- Holds an idler bearing against the back of a toothed belt in a robot's wrist, and sets the belt's tension.
- Bearing: 20 × 32 × 10 mm. Its outer ring turns and must not touch the wall.
- Wall: a flat face (datum) with an M4 thread, 2 mm to one side of the bearing's middle position.
- Belt: 9 mm wide, its middle 5.75 mm above the wall. It needs about 1.5 mm of take-up in length each way.
- Load: the belt pushes on the bearing with up to 280 N.
- A cover's inside lies 13.5 mm above the wall. The fitter adjusts from that side with the cover off.
- Two per robot, 800 a year.

The bearing must move sideways and then stay put, with one thread to hold it. A round post with its screw hole 2 mm off centre does both: turning it swings the bearing on a 2 mm radius, and tightening the M4 screw locks it. The belt tries to turn it with at most 280 × 2 = 560 Nmm, which the friction under a tight M4 holds.

It is turned from C45 bar. The post is 20.01 mm across, so the bearing's inner ring is pressed on. A rim of 22 mm, 1.5 mm thick, stops the ring with its lower face 0.75 mm above the wall; this keeps the outer ring free and centres the bearing on the belt.

The total height is 12.25 mm. The screw's head is sunk into the top to stay under the cover. A 2.5 mm hole, 5 mm from the centre on the other side, takes a pin wrench.

The part in build123d (millimetres):

```python
"""Eccentric."""

from collections import namedtuple
from functools import cache
from build123d import *

SHOULDER_OUT, SHOULDER_HIGH = 300, 750
LINK_LENGTH, FOREARM_OFFSET, FOREARM_LENGTH = 700, 165, 735
LINK_LEAN = 50
FOREARM_RISE = 9.5
WORLD = Location()
FAR = Rot(-90, 0, 0)
NEAR = Rot(90, 0, 0)
SHOULDER = Pos(SHOULDER_OUT, 0, SHOULDER_HIGH)
ARM = SHOULDER * Rot(0, -LINK_LEAN, 0)  # z along the link arm
HEAD = ARM * Pos(0, 0, LINK_LENGTH)
ELBOW = HEAD * Rot(0, LINK_LEAN - FOREARM_RISE, 0)  # x along the forearm
TUBE = ELBOW * Pos(0, 0, FOREARM_OFFSET)
WRIST = TUBE * Pos(FOREARM_LENGTH, 0, 0)
CLEARANCE = {3: 3.4, 4: 4.5, 5: 5.5, 6: 6.6, 8: 9, 10: 11, 12: 13.5}
COUNTERBORE = {4: 8, 5: 10, 6: 11, 8: 15, 10: 18, 12: 20}
Ring = namedtuple("Ring", "bore outside width")
IDLER = Ring(20, 32, 10)
TIGHT = 0.01
CUP = 12  # of the wrist's two walls that carry an idler, the far one stands so much further out
SIDE_FROM = 61.5
SIDE_TO = 72
IDLER_AT, ECCENTRIC, ECCENTRIC_RIM, WRENCH_HOLE, WRENCH_AT = (-60, 21.5), 2, Ring(0, 22, 1.5), 2.5, -5  # on the back of a side belt; it takes up 1.8 of length each way
CHEEK_OUT = 61
CHEEKS = [NEAR, FAR * Pos(0, 0, CUP)]
IDLER_PLACES, IDLER_FOOT = [WRIST * cheek * Pos(*IDLER_AT, CHEEK_OUT) for cheek in CHEEKS], (SIDE_FROM + SIDE_TO - IDLER.width) / 2 - CHEEK_OUT
Bolts = namedtuple("Bolts", "seat points size length grip kind", defaults=["ISO4762"])
IDLER_BOLTS = [Bolts(place * Pos(0, 0, 8), [(ECCENTRIC, 0)], 4, 16, 8) for place in IDLER_PLACES]
ON_END, HANGING = (Align.CENTER, Align.CENTER, Align.MIN), (Align.CENTER, Align.CENTER, Align.MAX)
CUT = Mode.SUBTRACT


def outline(points, at=WORLD):
    """A closed sketch through (u, v) or (u, v, corner): a positive corner is rounded, a negative one chamfered."""
    with BuildSketch(Plane(at)) as sketch:
        with BuildLine():
            Polyline([p[:2] for p in points], close=True)
        make_face()
        for u, v, corner in (p for p in points if len(p) == 3):
            vertex = sketch.vertices().sort_by_distance((u, v, 0))[0]
            fillet(vertex, corner) if corner > 0 else chamfer(vertex, -corner)
    return sketch.sketch


def turned(profile, at=WORLD, mode=Mode.ADD):
    """A profile in radius and height, revolved about z."""
    revolve(outline(profile, at * NEAR), Axis(at.position, Plane(at).z_dir), mode=mode)


def disc(at, d, high, mode=Mode.ADD, points=((0, 0),)):
    with Locations([at * Pos(*p) for p in points]):
        Cylinder(d / 2, abs(high), align=ON_END if high > 0 else HANGING, mode=mode)


@cache
def revolved(*profile):
    with BuildPart() as ring:
        turned(profile)
    return ring.part


def holes(bolts, place, *profile):
    """A hole of that profile at each screw, in the piece at that place."""
    with Locations([place.inverse() * bolts.seat * Pos(*p) for p in bolts.points]):
        add(revolved(*profile), mode=CUT)


def clear(bolts, place=WORLD, sunk=0):
    """Clearance holes; sunk: a counterbore of that height."""
    r = CLEARANCE[bolts.size] / 2
    head = [(COUNTERBORE[bolts.size] / 2, 0), (COUNTERBORE[bolts.size] / 2, sunk)] if sunk else []
    holes(bolts, place, (0, -bolts.grip), (r, -bolts.grip), (r, 0), *head, (0, sunk))


ECCENTRIC_HIGH = IDLER_FOOT + IDLER.width + ECCENTRIC_RIM.width


def eccentric_blank():
    r, rim, under = (IDLER.bore + TIGHT) / 2, ECCENTRIC_RIM.outside / 2, ECCENTRIC_HIGH - ECCENTRIC_RIM.width
    return [(0, 0), (r, 0, -0.3), (r, under), (rim, under), (rim, ECCENTRIC_HIGH, -0.3), (0, ECCENTRIC_HIGH)]


with BuildPart() as eccentric:
    turned(eccentric_blank())
    clear(IDLER_BOLTS[0], IDLER_PLACES[0], sunk=ECCENTRIC_HIGH - IDLER_BOLTS[0].grip)
    disc(Pos(WRENCH_AT, 0), WRENCH_HOLE, ECCENTRIC_HIGH, CUT)

result = eccentric.part
```
